Design the link between a welding robot's roll joint and its wrist; 400 a year. It also houses two motors, their belts and the cables.

Datum: root face and roll axis. The root hub is 188 mm across, with a 60 mm spigot. On a 164 mm circle it has six M8 threads, 30, 90 and 162 degrees to either side of far, and an 8 mm dowel, 60 degrees from far on the upper side. Cables enter through its centre, where a 42 mm rubber grip in the link's root holds all but an 18 mm torch cable, which must turn freely in it. That cable and the welding head's 4 mm lead must leave on the far side.

The wrist axis crosses the roll axis 591 mm out. Its reducer seats 53 mm to the near side, facing far: 74 mm pilot, twelve M3 on 84 mm. The wrist swings beyond that seat, so the far side stays open there.

The motors are 60 mm square and lie across the link, 111 and 196 mm out. Their mounting plates, 68 × 100 mm, face near, at 82.5 and 68 mm from the axis. Each is held by four M5 screws, 42 × 84 mm apart, and slides 4 mm either way along the link to tension its belt. Belts must be reachable.

Standing load at the root is 145 N m. Spatter and dust surround it.

The wrist hangs from one side, so the link is a side arm with a hollow belly. The arm runs the full length on the near side. The belly bulges to the far side near the root, where motors and cables need room, and fades out before the wrist.

One sand casting in A356-T6 makes both, round a single core. The near side is open, so the belts can be reached, and its rim takes a cover on thirteen M4 screws.

Walls are 7 mm in the arm and 6 mm in the belly. Near the wrist the stress stays under 10 MPa, so stiffness and casting set them. Behind the reducer's seat the floor is 15 mm thick, enough for the M3 threads.

The root flange is 15 mm thick under its screw heads, and 16 to 19 mm elsewhere. Cast ledges carry the motor plates, and a milled slot, 70 × 30 mm, lets the torch cable and the head's lead out. A slit rubber grommet must fill the slot round both, to keep spatter and dust from the motors and belts.

The model, in FreeCAD:

```python
"""Forearm. x runs along the roll axis, with the root face at x = 189; far is +y, and z is up."""

import math
import FreeCAD as App
import Part
from FreeCAD import Vector


def near(y, x=0, z=0):
    return App.Placement(Vector(x, y, z), App.Rotation(Vector(1, 0, 0), 90))


def far(y, x=0, z=0):
    return App.Placement(Vector(x, y, z), App.Rotation(Vector(1, 0, 0), -90))


def back(x, z=0):
    return App.Placement(Vector(x, 0, z), App.Rotation(Vector(0, 0, 1), -90) * App.Rotation(Vector(1, 0, 0), 90))


def shift(x, y, z=0):
    return App.Placement(Vector(x, y, z), App.Rotation())


def polar(radius, degrees):
    return radius * math.cos(math.radians(degrees)), radius * math.sin(math.radians(degrees))


def ring(diameter, count, start=0):
    return [polar(diameter / 2, start + 360 * k / count) for k in range(count)]


def grid(xs, ys):
    return [(x, y) for x in xs for y in ys]


def disc(diameter, x=0, y=0):
    return [(x, y, diameter / 2)]


def oblong(x0, x1, y0, y1, radius):
    return [(x0 + radius, y0 + radius, radius), (x1 - radius, y0 + radius, radius), (x1 - radius, y1 - radius, radius), (x0 + radius, y1 - radius, radius)]


def tangents(circles, grow=0):
    """An outline is a band laid anticlockwise round circles (x, y, r); r < 0 is a hollow corner. Gives each straight run: start, end, outward angle."""
    runs = []
    for (ax, ay, ar), (bx, by, br) in zip(circles, circles[1:] + circles[:1]):
        out = math.atan2(by - ay, bx - ax) - math.acos((ar - br) / math.hypot(bx - ax, by - ay))
        nx, ny = math.cos(out), math.sin(out)
        runs.append(((ax + (ar + grow) * nx, ay + (ar + grow) * ny), (bx + (br + grow) * nx, by + (br + grow) * ny), out))
    return runs


def facing(plane, outline, stock):
    """A machined face: all stock over the plane goes, inside the outline."""
    return [block(plane, outline, stock + 1)]


def bore(plane, d, depth, lead=0):
    """A round seat that goes in from the plane, with a lead-in."""
    r = d / 2
    mouth = [(r + lead, 0), (r, -lead)] if lead else [(r, 0)]
    return [spun([(0, 0), *mouth, (r, -depth), (0, -depth)]).transformed(plane.toMatrix())]


def holes(plane, points, d, depth, kind="clear"):
    """Holes that go in from the plane. kind: clear, tapped (blind), or reamed blind."""
    r = d / 2
    floor = [(0, -depth)]
    if kind != "clear":
        core = r - (PITCH[d] if kind == "tapped" else REAMED) / 2
        deep = drilled_depth(d, depth, kind)
        floor = [(core, -depth), (core, -deep), (0, -deep - core / math.tan(math.radians(DRILL_POINT / 2)))]
    hole = spun([(0, 0), (r, 0), (r, -depth), *floor])
    return [hole.transformed((plane * shift(x, y)).toMatrix()) for x, y in points]


def notch(plane, angle, inner, outer, depth=3):
    """A radial slot in a face. Each axis has one on either side of its joint, and stands at zero when a stepped gauge key enters both."""
    return plane * shift(0, 0, -depth), [(*polar(radius, angle), NOTCH_W / 2) for radius in (inner, outer)], depth


FORE_L = 780
PITCH = {3: 0.5, 4: 0.7, 5: 0.8, 6: 1, 8: 1.25, 10: 1.5, 12: 1.75, 16: 2, 20: 2.5}
CLEAR = {3: 3.4, 4: 4.5, 5: 5.5, 6: 6.6, 8: 9, 10: 11, 12: 13.5, 16: 18}
DRILL_POINT = 140
REAMED = 0.2  # left in a hole for the reamer
STOCK = 3  # on machined faces of castings
DRAFT = 1.5
CAST_EDGE = 1.5  # radius of the rims of castings that a hand meets
NOTCH_W = 5  # of the zero notches
CYCLO_ELBOW = dict(pin=8)
WAVE_PITCH = dict(od=95, pcd=84, n=12, screw=3, pilot=74, out_z=19)
PIN_DEPTH = 9  # how far the root hub's dowel enters the forearm

ROOT_X, ROOT_D, ROOT_PCD, ROOT_SPIGOT = (189, 204), 188, 164, 60
ROOT_SCREWS = [polar(ROOT_PCD / 2, side * angle) for side in (1, -1) for angle in (30, 90, 162)]  # y and z; a driver reaches the near two between the motors' ledges
ROOT_GRIP_D = 42
SIDE = [(FORE_L, 0, 59), (330, 372, -300), (204, 82, 13), (204, -82, 13), (330, -372, -300)]  # the side arm and its cover
SIDE_Y, SIDE_WALL, SIDE_EDGE = (-96, -50), 7, 9
BELLY = [(196, 64, 58), (250, 63, 53), (305, 61, 49), (360, 59, 48), (415, 57, 46), (470, 54, 30), (525, 50, 0), (580, 45, -29), (635, 39, -47), (690, 32, -56)]  # x, half height, far side's y
BELLY_Y, BELLY_WALL = -82, 6
COVER_SCREWS = [(x, side * z) for x, z in ((212, 77), (330, 62), (450, 58), (580, 54.5), (710, 51), (813, 36)) for side in (-1, 1)] + [(202, 0)]
FORE_BOSSES = [(14, 22)] * 2 + [(10, 44)] * 10  # round those screws, across and long: the root flange feeds the first pair; the others are slim, and run on to the floor, where they are fed
PITCH_FACE_Y = -34
PITCH_SEAT_Y = PITCH_FACE_Y - WAVE_PITCH["out_z"]
WRIST_MOTORS = dict(pitch=(385, -68), twist=(300, -82.5))  # x, and y of the motor's face
MOTOR_PLATE_SCREWS = grid((-21, 21), (-42, 42))
FORE_RIM = (near(SIDE_Y[0]), oblong(160, 870, -125, 125, 25), STOCK)
FORE_COVER_HOLES = (near(SIDE_Y[0]), COVER_SCREWS, 4, 10, "tapped")
FORE_MOTOR_SEATS = [(near(y, x), oblong(-38, 38, -52, 52, 6), STOCK) for x, y in WRIST_MOTORS.values()]
FORE_MOTOR_HOLES = [(near(y, x), MOTOR_PLATE_SCREWS, 5, 11, "tapped") for x, y in WRIST_MOTORS.values()]
FORE_WRIST_SEAT = (far(PITCH_SEAT_Y, FORE_L), disc(WAVE_PITCH["od"] + 3), STOCK)
FORE_WRIST_BORE = (far(PITCH_SEAT_Y, FORE_L), WAVE_PITCH["pilot"], 15, 0.5)
FORE_WRIST_HOLES = (far(PITCH_SEAT_Y, FORE_L), ring(WAVE_PITCH["pcd"], WAVE_PITCH["n"]), WAVE_PITCH["screw"], 9, "tapped")
FORE_TORCH_SLOT = (far(20, 288), [(-20, 0, 15), (20, 0, 15)], 38)
FORE_NOTCH = notch(far(SIDE_Y[1], FORE_L), -90, 50, 61, 5)
FORE_ROOT_FACE = (back(ROOT_X[0]), oblong(-115, 120, -120, 120, 25), 5)
FORE_ROOT_BORES = [(back(ROOT_X[0]), ROOT_SPIGOT, 4, 0.5), (back(ROOT_X[0]), ROOT_GRIP_D, 21)]
FORE_ROOT_HOLES = (back(ROOT_X[0]), [(-y, z) for y, z in ROOT_SCREWS], CLEAR[8], ROOT_X[1] - ROOT_X[0])
FORE_PIN_HOLE = (back(ROOT_X[0]), [polar(ROOT_PCD / 2, 180 - 60)], CYCLO_ELBOW["pin"], PIN_DEPTH + 1, "reamed blind")  # its dowel clocks the forearm to the zero notch
FORE_HEAD_SEATS = [((near(y + 9) if y < -50 else far(y - 9)), [(ROOT_X[1] + 8, z - 7, 8), (ROOT_X[1] + 8, z + 7, 8)], 35 if y < -50 else 70) for y, z in ROOT_SCREWS]  # flats for the heads of the root screws


def outline(circles, grow=0):
    """The wire of a band round the circles."""
    if len(circles) == 1:
        (x, y, r), = circles
        return Part.Wire([Part.makeCircle(r + grow, Vector(x, y, 0))])
    runs, edges = tangents(circles, grow), []
    for (x, y, r), (_, start, before), (end, onward, after) in zip(circles, runs[-1:] + runs, runs):
        middle = before + ((after - before) % math.tau - math.tau * (r < 0)) / 2
        through = Vector(x + (r + grow) * math.cos(middle), y + (r + grow) * math.sin(middle), 0)
        edges.append(Part.Arc(Vector(*start, 0), through, Vector(*end, 0)).toShape())
        edges.append(Part.LineSegment(Vector(*end, 0), Vector(*onward, 0)).toShape())
    return Part.Wire(edges)


def block(plane, circles, length, draft=0, edge=0, grow=0):
    """An outline drawn out of the plane, with draft, its far edge rounded."""
    foot = outline(circles, grow)
    if draft:
        end = outline(circles, grow - length * math.tan(math.radians(draft))).translated(Vector(0, 0, length))
        made = Part.makeLoft([foot, end], True, True)
    else:
        made = Part.Face(foot).extrude(Vector(0, 0, length))
    if edge:
        made = made.makeFillet(edge, [e for e in made.Edges if e.CenterOfMass.z > length - 0.01])
    return made.transformed(plane.toMatrix())


def spun(points):
    """A half section (r, z) turned about z."""
    corners = [Vector(r, 0, z) for r, z in points]
    return Part.Face(Part.makePolygon(corners + corners[:1])).revolve(Vector(0, 0, 0), Vector(0, 0, 1), 360)


def drilled_depth(d, depth, kind):
    """A blind thread is drilled three pitches deeper than it is tapped, and a blind pin hole 1 deeper than it is reamed."""
    return depth + (3 * PITCH[d] if kind == "tapped" else 1)


def machine(part, *cutters):
    """Cuts the features from the part."""
    return part.cut([tool for tools in cutters for tool in tools])


def belly_section(x, half, far_y, wall):
    """A full, rounded section of the forearm's far side, leaning in from its foot."""
    foot, half, far_y = BELLY_Y + 2 * wall, half - wall, far_y - wall
    points = []
    for degrees in (0, 2, 8, 18, 32, 50, 70, 85, 90):
        c, s = polar(1, degrees)
        rise = (far_y - foot) * s ** 0.55
        points.append(Vector(x, foot + rise, (half - 0.035 * rise) * abs(c) ** 0.55 * (degrees < 90)))
    points += [Vector(p.x, p.y, -p.z) for p in points[-2::-1]]
    curve = Part.BSplineCurve()
    curve.interpolate(Points=points, Parameters=[float(k) for k in range(len(points))], InitialTangent=Vector(0, 1, -0.035), FinalTangent=Vector(0, -1, -0.035))
    return Part.Wire([curve.toShape(), Part.LineSegment(points[-1], points[0]).toShape()])


def wedge(x0, x1, parting, reach, draft=1):
    """A slab between x0 and x1 at the parting that thins toward both sides."""
    lean = reach * math.tan(math.radians(draft))
    corners = [(x0, parting), (x0 + lean, parting - reach), (x1 - lean, parting - reach), (x1, parting), (x1 - lean, parting + reach), (x0 + lean, parting + reach), (x0, parting)]
    return Part.Face(Part.makePolygon([Vector(x, y, -500) for x, y in corners])).extrude(Vector(0, 0, 1000))


def belly(wall):
    return Part.makeLoft([belly_section(*row, wall) for row in BELLY], True, False, False, 8)


def forearm_skin():
    parting = SIDE_Y[0] - STOCK
    x, r = ROOT_X[0] - 10, ROOT_D / 2
    arc = Part.Arc(Vector(x, 0, -r), Vector(x, r, 0), Vector(x, 0, r)).toShape()
    sides = Part.makePolygon([Vector(x, 0, r), Vector(x, parting, r + 2.5), Vector(x, parting, -r - 2.5), Vector(x, 0, -r)])
    flange = Part.Face(Part.Wire([arc] + sides.Edges)).extrude(Vector(40, 0, 0))
    flange = flange.common(wedge(ROOT_X[0] - 4.5, ROOT_X[1] + 4.5, parting, 200))
    flange = flange.makeFillet(CAST_EDGE, [e for e in flange.Edges if e.CenterOfMass.x > ROOT_X[1] and e.CenterOfMass.y > parting + 1])

    bulge = belly(0)
    skin = block(far(parting), SIDE, SIDE_Y[1] - parting, DRAFT, SIDE_EDGE).fuse(bulge)
    # the edge where the belly rises from the side arm
    seam = []
    for e in skin.Edges:
        centre = e.CenterOfMass
        if centre.x > ROOT_X[1] + 10 and abs(centre.y - SIDE_Y[1]) < 0.01:
            middle = e.valueAt((e.FirstParameter + e.LastParameter) / 2)
            if bulge.distToShape(Part.Vertex(middle))[0] < 0.05:
                seam.append(e)
    skin = skin.makeFillet(6, seam)
    return skin.fuse(flange)


def forearm_room():
    parting, floor = SIDE_Y[0] - STOCK, SIDE_Y[1] - 8
    room = block(far(parting), SIDE, floor - parting, DRAFT, 4, -SIDE_WALL)
    room = room.fuse(belly(BELLY_WALL))
    room = room.cut(block(back(ROOT_X[1] + 2), disc(400), 30))
    room = room.cut([block(far(parting), [(x, -z, d / 2), (x, -z * 1.3, d / 2 + 1)], long) for (x, z), (d, long) in zip(COVER_SCREWS, FORE_BOSSES)])
    room = room.cut([block(far(y - STOCK, x), oblong(-33, 33, side * 51 - 17, side * 51 + 17, 4), 22) for x, y in WRIST_MOTORS.values() for side in (-1, 1)])  # ledges for the motor plates
    room = room.cut(block(near(floor + 2, FORE_L), disc(122), 12))
    return room.fuse(block(far(-80, FORE_L), disc(WAVE_PITCH["pilot"] - 2 * STOCK), 80 + SIDE_Y[1]))


forearm = forearm_skin().cut(forearm_room())
forearm = machine(forearm, *[facing(*f) for f in (FORE_RIM, FORE_WRIST_SEAT, FORE_ROOT_FACE, FORE_TORCH_SLOT, FORE_NOTCH)])
forearm = machine(forearm, *[facing(*f) for f in FORE_MOTOR_SEATS + FORE_HEAD_SEATS], *[bore(*b) for b in [FORE_WRIST_BORE] + FORE_ROOT_BORES])
forearm = machine(forearm, *[holes(*h) for h in [FORE_COVER_HOLES, *FORE_MOTOR_HOLES, FORE_WRIST_HOLES, FORE_ROOT_HOLES, FORE_PIN_HOLE]])

result = forearm.removeSplitter()
Part.show(result)
```
